The front of a drone's camera head shows two lenses and two screw wells. A thin plate should tidy this up: leave the lenses free, hide the wells, and come off again for repair. Datum: the head's flat front, midway between the lenses; x sideways, y up, z forward, in mm.
- Daylight lens barrel: 14 across at y 9.3. Thermal lens barrel: 12.6 across at y -9.3. Both end at z 2.1.
- Screw wells, about 4.2 across, at (10.4, -9.6) and (-12.6, 9.6).
- A frame is bonded over the plate's edge. Its rebate is 28.4 x 34.8 with 8 mm corners, 1.6 deep, and its opening 26.6 x 33. A moulding mark may stand up to 0.4 into the gap at one side.
- Sun, dust and showers. No load but a fingertip.
- 1,500 a year.

A clear window over both lenses would be simpler to seal, but plastic of this thickness blocks thermal infrared. The plate therefore has a hole for each barrel, 0.3 mm larger than the barrel to allow for assembly tolerance. Five millimetres of plate remain between the holes.

It is moulded in black PC, 1.6 mm thick to fill the frame's rebate. The lens barrels then stand 0.5 mm proud, so the plate cannot shade them.

The outline is 34.6 mm high, with 0.1 mm of play at top and bottom. The sides are trimmed to 27.4 mm, which leaves 0.5 mm each for the moulding mark, and the frame still covers the edge by 0.4 mm. Together they hide both wells.

The back is flat, so adhesive tape holds it and it can be peeled off to reach the screws. Shallow crescents, 0.6 mm deep, flank each lens.

The part in CadQuery (millimetres):

```python
"""Faceplate."""

import cadquery as cq

SIDES = (-1, 1)
BEZEL_W = 30.4
BEZEL_H = 36.8
BEZEL_R = 9
BEZEL_SKIRT = 1
FACE_T, CRESCENT_DEPTH = 1.6, 0.6
LENS_Z = 9.3
DAYLIGHT_D = 14
THERMAL_D = 12.6


def lens_holes():
    holes = cq.Workplane("XY")
    for z, d in ((LENS_Z, DAYLIGHT_D), (-LENS_Z, THERMAL_D)):
        holes = holes.union(cq.Workplane("XY").moveTo(0, z).circle(d / 2 + 0.15).extrude(FACE_T))
    return holes


def crescent():
    return (
        cq.Workplane("XY", origin=(0, 0, FACE_T))
        .moveTo(9.6, -5.6)
        .threePointArc((11.4, 0), (9.6, 5.6))
        .lineTo(8.6, 5.2)
        .threePointArc((9.4, 0), (8.6, -5.2))
        .close()
        .extrude(-CRESCENT_DEPTH)
    )


inset = BEZEL_SKIRT + 0.1
face = (
    cq.Workplane("XY")
    .rect(BEZEL_W - 2 * inset, BEZEL_H - 2 * inset)
    .extrude(FACE_T)
    .edges("|Z")
    .fillet(BEZEL_R - inset)
)
# room for the gate's vestige under the bezel
face = face.intersect(cq.Workplane("XY").rect(BEZEL_W - 2 * inset - 0.8, BEZEL_H).extrude(FACE_T))
face = face.cut(lens_holes())

# a crescent at each side of each lens
for side in SIDES:
    for z in (-LENS_Z + 0.3, LENS_Z - 0.3):
        face = face.cut(crescent().rotate((0, 0, 0), (0, 0, 1), 90 - 90 * side).translate((0, z, 0)))

result = face
```
